A small drone shows that it is switched on by a blue glow in its top shell. We need the piece that fills the opening and lets the lamp below shine through.

Positions are x right and y forward from the middle of the body, in mm. The opening is a lightning bolt with corners at (1.7, -11.6), (-5.7, -22.3), (-1.9, -22.6), (-2.1, -31), (5.6, -19.6) and (2, -19.2), rounded by 0.3, and it is 0.1 larger than that all round. The skin is 1.0 thick. Its outside is an arc of 62 radius across the body and runs straight toward the tail, falling at 5.5°.

Two studs of 1.4 diameter hang from the skin at (-4.2, -14) and (4.2, -28.6), and the piece must be located and held by them. It sees sunlight, fingers and the odd crash. 200,000 a year.

Light has to pass and crashes must not crack it, so I choose blue polycarbonate, injection-moulded.

The bolt itself has sharp, narrow ends and nothing to hold it by. I put it on a flange of 14 x 22 mm that lies under the skin and reaches at least 1.3 mm past the bolt's corners, so the piece can't be pushed out and no gap shows. The flange is about 1 mm thick and follows the skin's curve, 0.03 mm below it; a flat one would touch only along its two long edges.

The bolt rises into the opening with 0.1 mm all round and stops 0.15 mm below the outer surface, where fingers and tables rub it less. Two 1.6 mm holes take the 1.4 mm studs, whose ends can then be melted over the flange. The mould parts in the middle of the flange's edge, out of sight.

CAD program (CadQuery, mm):

```python
"""Lightning window."""

import math
import cadquery as cq

WALL = 1.0
GAP = 0.1
CROWN_Y, CROWN_Z, CROWN_ALONG_R, CROWN_ACROSS_R, BACK_SLOPE = 14, 40.3, 250, 62, 5.5
BOLT = [(1.7, -11.6), (-5.7, -22.3), (-1.9, -22.6), (-2.1, -31), (5.6, -19.6), (2, -19.2)]
WINDOW_Y, WINDOW_W, WINDOW_L, STUDS, STUD_D = -21.3, 14, 22, [(-4.2, -14), (4.2, -28.6)], 1.4


def crown(drop=0):
    """All that lies under the shell's crown where it runs straight down the back."""
    radius, half = CROWN_ACROSS_R - drop, 32
    edge = CROWN_Z - CROWN_ACROSS_R + math.sqrt(radius ** 2 - half ** 2)
    axis_z = CROWN_Z - CROWN_ALONG_R
    return (
        cq.Workplane("XZ", origin=(0, CROWN_Y, 0))
        .moveTo(-half, edge)
        .threePointArc((0, CROWN_Z - drop), (half, edge))
        .lineTo(half, 15)
        .lineTo(-half, 15)
        .close()
        .extrude(60)
        .rotate((0, CROWN_Y, axis_z), (1, CROWN_Y, axis_z), BACK_SLOPE)
    )


def between_crowns(solid, upper, lower):
    return solid.intersect(crown(upper)).cut(crown(lower))


face, back = WALL + 0.03, 2 * WALL + 0.05
base = cq.Workplane("XY", origin=(0, 0, 30))

pane = base.center(0, WINDOW_Y).rect(WINDOW_W, WINDOW_L).extrude(12).edges("|Z").fillet(2)
bolt = base.polyline(BOLT).close().extrude(12).edges("|Z").fillet(0.3)
studs = base.pushPoints(STUDS).circle(STUD_D / 2 + GAP).extrude(12)

result = (
    between_crowns(pane, face, back)
    .union(between_crowns(bolt, 0.15, 1.5 * WALL))
    .cut(studs)
)
```
